- Holds the battery in the belly of a 34 g toy quadcopter and opens by finger, without tools.
- Opening: 42.5 mm long; 20.3 wide in front, 21.9 at its widest and 19.2 at the rear. The belly round it is 1 mm thick, and front and rear edges can be gripped from inside.
- Battery: 31.5 × 20 × 6 mm, 7.7 g, lying on the door. Foam above it presses down lightly.
- Free space inside, between the front edge and the battery: 3.8 mm long, 7.2 wide and 6.7 high above the door.
- The ground is 7.5 mm below the belly.
- Worst load: 30 N from the battery, in a flat fall of 0.35 m.
- The battery warms up in flight and needs air.
- 200,000 a year, opened at every charge.

The battery's 30 N tries to bow the door until its ends slip out of their catches. The inside is taken up by the battery, so the stiffness goes outside: two ribs 1.8 mm deep under a 1 mm ABS plate, ramped at both ends. They leave 5.7 mm to the ground.

At the rear, two tongues 3 mm wide reach over the belly's edge, in line with the ribs. The front has a U-shaped spring, 6.4 mm wide with 1 mm legs and a 1.2 mm gap, which fits the space ahead of the battery. Its barb overlaps the edge by about 0.7 mm, and its end stands 0.6 mm below the belly for a fingernail.

Eight slots of 12 × 1.2 mm between the ribs let air touch the battery's underside. The battery's pouch lies on them and closes all but the rear half of the last one, which opens under the battery's circuit board. So air touches only 106 mm² of the pouch and next to none flows through: as drawn, the door misses the need for air. The seven bars between the slots must be sunk by 1 mm, to hang between the ribs. The battery then lies on the plate over the ribs, and air flows under about 280 mm² of it. The door is injection moulded. The lower mould half reaches up inside the spring and under barb and tongues, so no slides are needed.

The part in FreeCAD (millimetres):

```python
"""Battery door, in its place in the quadcopter: z is up from the ground, the front points to -y, and the origin lies under the middle of the rotors."""

from math import radians, tan
import FreeCAD as App
import Part
from FreeCAD import Vector

WALL = 1  # all ABS mouldings
DRAFT = 0.6
PLAY = 0.15  # more than the 0.1 that mouldings vary by
NOSE_Y = -33
BODY_PLAN = [(9.15, NOSE_Y), (12, -13), (12, 16), (10.3, 26.6)]  # left half at the waist
BELLY_Z = 7.5
WAIST_WALL = 1.15  # the draft thins it to WALL at rim and belly
DOOR_FRONT, DOOR_REAR = -18.2, 24.2
LATCH_BARB = 0.9
BARB_H = 1.2
EDGE_R = 0.3
DOOR_TONGUE_X, DOOR_TONGUE_W, DOOR_TONGUE = 7, 3, 0.85
LATCH_W, LATCH_T, LATCH_GAP, LATCH_TOP = 6.4, WALL, 1.2, 14.4
VENT_W, VENT_LENGTH, VENT_PITCH, VENT_COUNT = 1.2, 12, 3.2, 8
DOOR_RIB_H, DOOR_RIB_RAMP = 1.8, 4  # a rib in line with each tongue keeps the door from bowing out of its catches under the cell
CELL_Y = 1.4
CELL_Z = BELLY_Z + WALL


def outline(points):
    return Part.Face(Part.makePolygon([*points, points[0]]))


def symmetric(left):
    """The points of an outline from its half at +x."""
    return [*left, *((-x, y) for x, y in reversed(left))]


def across(points, x0=-20, x1=20):
    """Extrudes a side view (y, z) along x."""
    return outline([Vector(x0, y, z) for y, z in points]).extrude(Vector(x1 - x0, 0, 0))


def along(points, y0, y1):
    """Extrudes a front view (x, z) along y."""
    return outline([Vector(x, y0, z) for x, z in points]).extrude(Vector(0, y1 - y0, 0))


def body_plan(inset, z):
    plan = outline([Vector(x, y, z) for x, y in symmetric(BODY_PLAN)])
    return plan.makeOffset2D(-inset, 2)


def vent(y):
    x, r = (VENT_LENGTH - VENT_W) / 2, VENT_W / 2
    a, b, c, d = Vector(-x, y - r, 0), Vector(x, y - r, 0), Vector(x, y + r, 0), Vector(-x, y + r, 0)
    wire = Part.Wire([
        Part.LineSegment(a, b).toShape(),
        Part.Arc(b, Vector(x + r, y, 0), c).toShape(),
        Part.LineSegment(c, d).toShape(),
        Part.Arc(d, Vector(-x - r, y, 0), a).toShape(),
    ])
    return Part.Face(wire).extrude(Vector(0, 0, CELL_Z))


def latch_side():
    """The U-shaped spring at the door's front. The cell's pads press its barb down on the belly."""
    y0 = DOOR_FRONT + PLAY
    y1, y2, y3 = y0 + LATCH_T, y0 + LATCH_T + LATCH_GAP, y0 + 2 * LATCH_T + LATCH_GAP
    lean, bend, catch = 0.08, LATCH_TOP - LATCH_T - LATCH_GAP / 2, CELL_Z + 0.02

    def at(y, z):
        return Vector(-20, y, z)

    front = Part.makePolygon([at(y0 + lean, bend), at(y0, catch + BARB_H), at(y0 - LATCH_BARB, catch + 0.3), at(y0 - LATCH_BARB, catch), at(y0, catch),
                              at(y0, BELLY_Z - 0.6), at(y1, BELLY_Z - 0.6), at(y1 + lean, bend)])
    inner = Part.Arc(at(y1 + lean, bend), at((y1 + y2) / 2, LATCH_TOP - LATCH_T - lean), at(y2 - lean, bend)).toShape()
    back = Part.makePolygon([at(y2 - lean, bend), at(y2, BELLY_Z), at(y3, BELLY_Z), at(y3 - lean, bend)])
    outer = Part.Arc(at(y3 - lean, bend), at((y1 + y2) / 2, LATCH_TOP - lean), at(y0 + lean, bend)).toShape()
    return Part.Face(Part.Wire([*front.Edges, inner, *back.Edges, outer])).extrude(Vector(40, 0, 0))


def latch_width():
    low = BELLY_Z - 1
    top = LATCH_W / 2 - (LATCH_TOP - low) * tan(radians(DRAFT))
    return along(symmetric([(LATCH_W / 2, low), (top, LATCH_TOP)]), NOSE_Y, 0)


def door_rib():
    """Under the door, rounded at its root and ramped at both ends."""
    front, rear, crest = DOOR_FRONT + PLAY, DOOR_REAR - PLAY, BELLY_Z - DOOR_RIB_H
    base, tip = WALL / 2 + EDGE_R + 0.1, WALL / 2 - DOOR_RIB_H * tan(radians(DRAFT))
    rib = along(symmetric([(tip, crest), (WALL / 2, BELLY_Z), (base, BELLY_Z), (base, CELL_Z)]), front, rear)
    roots = [e for e in rib.Edges
             if abs(e.CenterOfMass.z - BELLY_Z) < 0.01 and abs(abs(e.CenterOfMass.x) - WALL / 2) < 0.01]
    rib = rib.makeFillet(EDGE_R, roots)
    return rib.common(across([(front, BELLY_Z), (front + DOOR_RIB_RAMP, crest), (rear - DOOR_RIB_RAMP, crest), (rear, BELLY_Z)]))


def make_battery_door():
    front, rear, rib = DOOR_FRONT + PLAY, DOOR_REAR - PLAY, door_rib()
    plate = body_plan(WAIST_WALL + 0.05, BELLY_Z).extrude(Vector(0, 0, WALL))
    plate = plate.common(Part.makeBox(40, rear - front, 20, Vector(-20, front, 0)))
    plate = plate.cut(Part.makeBox(LATCH_W + 2, front + LATCH_T + LATCH_GAP - NOSE_Y, 20, Vector(-LATCH_W / 2 - 1, NOSE_Y, 0)))
    for i in range(VENT_COUNT):
        plate = plate.cut(vent(CELL_Y + (i - (VENT_COUNT - 1) / 2) * VENT_PITCH))
    parts = [latch_width().common(latch_side())]
    tip, low = rear + DOOR_TONGUE, CELL_Z + PLAY / 2
    tongue = [(rear - 1.4, CELL_Z), (rear, CELL_Z), (rear, low), (tip - 0.15, low), (tip, low + 0.15), (tip, low + WALL), (rear - 0.8, low + WALL)]
    for sx in (1, -1):
        parts.append(across(tongue, sx * DOOR_TONGUE_X - DOOR_TONGUE_W / 2, sx * DOOR_TONGUE_X + DOOR_TONGUE_W / 2))
        parts.append(rib.translated(Vector(sx * DOOR_TONGUE_X, 0, 0)))
    return plate.multiFuse(parts).removeSplitter()


result = make_battery_door()
Part.show(result)
```
